- Ties the two sides of a welded aluminium hand cart together and keeps them parallel.
- Used in three places on each cart: 6,000 a year.
- Neighbours: two flat side faces of 25 mm square tube with 2.5 mm corner radii, facing each other 280 mm apart. Both ends are welded to them all round, so the neighbours close the ends.
- Worst load: a wheel overhanging one side member twists it with 14 N m over a bump, and this piece resists that in bending.
- The cart is hosed down and stands in the rain.

With 14 N m to carry, strength hardly matters: a 25 x 25 x 3 mm tube of 6061-T6 sees about 8 MPa, against 115 MPa beside the weld. I take this section because it matches the height of the faces it meets, and a 3 mm wall is easy to TIG weld.

It is sawn square to 280 mm. Once both ends are welded the hollow is shut, and the hot air inside would blow through the last of the bead. A 3 mm vent in one wall, 40 mm from an end, lets it out. Fitted with the vent downward, it also lets water drain. Powder coating follows welding.

The part in CadQuery (millimetres):

```python
"""Cross tube."""

import cadquery as cq

TUBE, TUBE_WALL, TUBE_R = 25, 3, 2.5
RAIL_X = 152.5
CROSS_L = 2 * RAIL_X - TUBE
VENT_D, VENT_AT = 3, 40  # vents of closed tubes

length = CROSS_L
height = TUBE

bore = (
    cq.Workplane("XY")
    .rect(TUBE - 2 * TUBE_WALL, height - 2 * TUBE_WALL)
    .extrude(length)
)
vent = cq.Workplane("XZ").center(0, VENT_AT).circle(VENT_D / 2).extrude(height)

tube = (
    cq.Workplane("XY")
    .rect(TUBE, height)
    .extrude(length)
    .edges("|Z")
    .fillet(TUBE_R)
    .cut(bore)
    .cut(vent)
)

result = tube
```
